Two uprights stand at the rear corners of a cart's deck and steady the top of a control box. Heights are from the deck's top face, sideways distances from the upright's axis.

- Foot: on a 40 mm wide rail with a slot along its middle, opening 8.2 mm, lips 4.5 mm thick. The rail may not be drilled.
- A 40 x 40 mm bar ties the two tops. Its end butts against the inner face, 20 mm from the axis, with the bar's centre at 598 mm. It brings its own hook bolt.
- The box is tied to the same face by an M5 screw at 450 mm, adjustable in height.
- The top, with a 2 mm cover, ends at 620 mm.
- The box weighs about 15 kg. It stands on its own feet, with its centre 50 mm behind them and 200 mm up. Half open, its 4.5 kg door shifts 290 mm farther back.
- The cart must not tip at 10 degrees, so weight up here counts against it.
- Cleanroom. 600 a year.

Weight at this height works against the cart's stability, so I choose a light 40 x 40 slotted profile in 6063-T6, sawn to 618 mm and black anodised. Its outer walls are 1.5 mm thick. The four hollow corners alone save 182 mm² x 618 mm x 2.7 g/cm³ = 0.3 kg.

The slot lips are hooked inward to a depth of 4.5 mm, so the tie bar's bolt grips at the same depth as in a solid lip. The box's M5 nut slides in the same slot to the height it needs.

Only the foot gets a bore, 18 mm across and 20 mm from the end, for an anchor connector that hooks into the rail. The tie bar brings its own.

One upright takes half of the box's lean on a 10 degree slope, 147 x (50 + 0.17 x 200) / 450 / 2 = 14 N, and all of the open door's, 44 x 290 / 450 = 28 N. That is 19 N·m at the foot. Levering over 18 mm, it pulls the M6 bolt with 1,050 N, about 52 MPa.

The model, in CadQuery:

```python
"""Upright."""

import cadquery as cq

PROFILE, PROFILE_R = 40, 2  # slot 8 profile
SLOT_W, SLOT_LIP, SLOT_DEEP = 8.2, 4.5, 12.2
SLOT_ROOM = 20.4
CORE_D, VOID, VOID_R, VOID_PITCH = 6.8, 6.8, 1, 30.2
LIGHT_WALL, LIGHT_SHOULDER, LIGHT_FLOOR = 1.5, 8.7, 13.4  # the light profile, above the deck, has hooked lips and hollow corners
DECK_Z = 890
TOP_Z = 1510
CAP_T = 2
HALF = PROFILE / 2
LIGHT_SLOT_SIDE = [(SLOT_W / 2, HALF), (SLOT_W / 2, HALF - SLOT_LIP),
                   (SLOT_W / 2 + LIGHT_WALL, HALF - SLOT_LIP), (SLOT_W / 2 + LIGHT_WALL, HALF - LIGHT_WALL), (SLOT_ROOM / 2, HALF - LIGHT_WALL),
                   (SLOT_ROOM / 2, HALF - LIGHT_SHOULDER), (LIGHT_FLOOR / 2, HALF - SLOT_DEEP)]
UPRIGHT_L = TOP_Z - DECK_Z - CAP_T
ANCHOR_AT = 20
ANCHOR_D, ANCHOR_DEEP = 18, 29

bar = (
    cq.Workplane("XY")
    .box(PROFILE, PROFILE, UPRIGHT_L, centered=(True, True, False))
    .edges("|Z")
    .fillet(PROFILE_R)
)

slot = (
    cq.Workplane("XY")
    .polyline(LIGHT_SLOT_SIDE[::-1] + [(-x, y) for x, y in LIGHT_SLOT_SIDE])
    .close()
    .extrude(UPRIGHT_L)
)
for angle in (0, 90, 180, 270):
    bar = bar.cut(slot.rotate((0, 0, 0), (0, 0, 1), angle))

voids = (
    cq.Workplane("XY")
    .rarray(VOID_PITCH, VOID_PITCH, 2, 2)
    .rect(VOID, VOID)
    .extrude(UPRIGHT_L)
    .edges("|Z")
    .fillet(VOID_R)
)
core = cq.Workplane("XY").circle(CORE_D / 2).extrude(UPRIGHT_L)
anchor = (
    cq.Workplane("XZ", origin=(0, -HALF, ANCHOR_AT))
    .circle(ANCHOR_D / 2)
    .extrude(-ANCHOR_DEEP)
)

result = bar.cut(voids).cut(core).cut(anchor)
```
